Connects a transformer winding to the installer's wire. Datum: screw axis and seat plane; outboard is toward the unit's edge.

- Seat: a fixed brass collar, 6.4 mm across, with M3.5 thread. The screw's 7 mm head clamps lugs on this part at 0.8 N·m; the part may not turn or fall off.
- Nylon deck: 2.4 mm thick, top 0.9 mm below the seat, with a 6.25 × 1.05 mm slot centred 4.8 mm inboard. An 8.4 mm boss round the axis reaches 5 mm down. Outboard, the deck is cut away at least 5 mm wide.
- Floor: 9.3 mm below the seat, ending 6.2 mm outboard.
- Winding end: 0.30 or 1.25 mm copper, soldered. Fine ends are dip-soldered with all nylon clear of the bath; afterwards nothing may pass the floor's edge.
- Current 4.17 A; neighbours at 15.8 mm pitch, 5.5 mm apart in air.
- 400,000 a year.

Stamping one strip of 0.8 mm brass C260 gives seat, anchor and solder tag in a single tinned piece; this brass bends at a radius equal to its thickness.

The 6 mm wide seat has a 3.8 mm hole. Inboard, a tang bends down through the slot and stands 2 mm out behind the deck. There its end is split and spread to 7.4 mm, so it cannot pull out. It also stops rotation: if it took all 0.8 N·m, the side force would be 0.8 / 0.0048 = 167 N. Neighbouring tangs stay 8.4 mm apart.

Outboard, a 4.6 mm tail ends in a barbed tag, whose 1.8 mm neck keeps the wire in place for soldering. The neck's 1.44 mm² carries 4.17 A at 2.9 A/mm². While the tail is straight, the neck stands at least 4 mm beyond the floor's edge for dipping. Folded by 95°, it clears the boss, stays 0.4 mm inside the edge and ends 1.4 mm above the floor.

The part in build123d (millimetres):

```python
"""Terminal. As stamped, the tail stands straight out beyond the block; it is folded in at assembly."""

from math import cos, radians, sin, tan
from build123d import *

WALL = 2.4
HOLLOW = 6
DECK_Z = HOLLOW + WALL
PAD_D, PAD_H = 8.4, 0.3
COLLAR_T = 0.6
SEAT_Z = DECK_Z + PAD_H + COLLAR_T
TERMINAL_W, TERMINAL_T, BEND_R = 6, 0.8, 0.8
TAIL_BEND_Y, TAIL_ANGLE, TAIL_L, TAIL_W = PAD_D / 2, 95, 7, 4.6
TAIL_REACH = TAIL_BEND_Y + radians(TAIL_ANGLE) * (BEND_R + TERMINAL_T / 2) + TAIL_L  # before it is folded
SHOULDER_Y, SHOULDER_L = 3, 1
NECK_W, NECK_FROM, NECK_TO = 1.8, 1.1, 2.8
TAG = [(0.7, 0), (1.4, 0.8), (NECK_W / 2, NECK_FROM), (NECK_W / 2, NECK_TO), (TAIL_W / 2, 4.8)]  # half width, way from the tip: a barb, and a neck for the lead
TANG_BEND_Y, TANG_PROUD, TANG_SPREAD = 3.6, 2, 0.7  # its slot lies outside the boss
TANG_L = SEAT_Z - HOLLOW + TANG_PROUD
SCREW_HOLE = 3.8
fitted = True

mid, radius = TERMINAL_T / 2, BEND_R + TERMINAL_T / 2
setback = radius * tan(radians(TAIL_ANGLE / 2))
tang_y, tail_y = -TANG_BEND_Y - radius, TAIL_BEND_Y + setback
if fitted:
    way = Vector(0, cos(radians(TAIL_ANGLE)), -sin(radians(TAIL_ANGLE)))
    fold, tip = [(tail_y, mid)], Vector(0, tail_y, mid) + way * (setback + TAIL_L)
else:
    way, fold, tip = Vector(0, 1, 0), [], Vector(0, TAIL_REACH, mid)
with BuildPart() as terminal:
    # Tang, plate and tail in one strip
    with BuildSketch(Plane.YZ):
        with BuildLine():
            FilletPolyline((tang_y, -TANG_L), (tang_y, mid), *fold, (tip.Y, tip.Z), radius=radius)
        trace(line_width=TERMINAL_T)
    extrude(amount=TERMINAL_W / 2, both=True)
    # The tail narrows at the shoulders, and again to the solder tag
    with BuildSketch():
        edge, neck = TERMINAL_W / 2, TAIL_W / 2
        Polygon((edge, SHOULDER_Y), (edge, TAIL_REACH), (neck, TAIL_REACH), (neck, SHOULDER_Y + SHOULDER_L), align=None)
        mirror(about=Plane.YZ)
    extrude(amount=2 * TAIL_L, both=True, mode=Mode.SUBTRACT)
    with BuildSketch(Plane(tip, x_dir=(1, 0, 0), z_dir=way.cross(Vector(1, 0, 0)))):
        Polygon((neck, 0), *reversed(TAG), align=None)
        mirror(about=Plane.YZ)
    extrude(amount=TERMINAL_T, both=True, mode=Mode.SUBTRACT)
    Hole(SCREW_HOLE / 2)
    if fitted:  # a chisel splits the tang's end and spreads it behind the deck
        tang_end = Plane.XZ.offset(-tang_y).shift_origin((0, tang_y, -TANG_L))
        with BuildSketch(tang_end):
            Rectangle(TERMINAL_W + 2 * TANG_SPREAD, TANG_PROUD, align=(Align.CENTER, Align.MIN))
        extrude(amount=mid, both=True)
        with BuildSketch(tang_end):
            Polygon((-2 * TANG_SPREAD, 0), (2 * TANG_SPREAD, 0), (0, TANG_PROUD), align=None)
        extrude(amount=mid, both=True, mode=Mode.SUBTRACT)

result = terminal.part
```
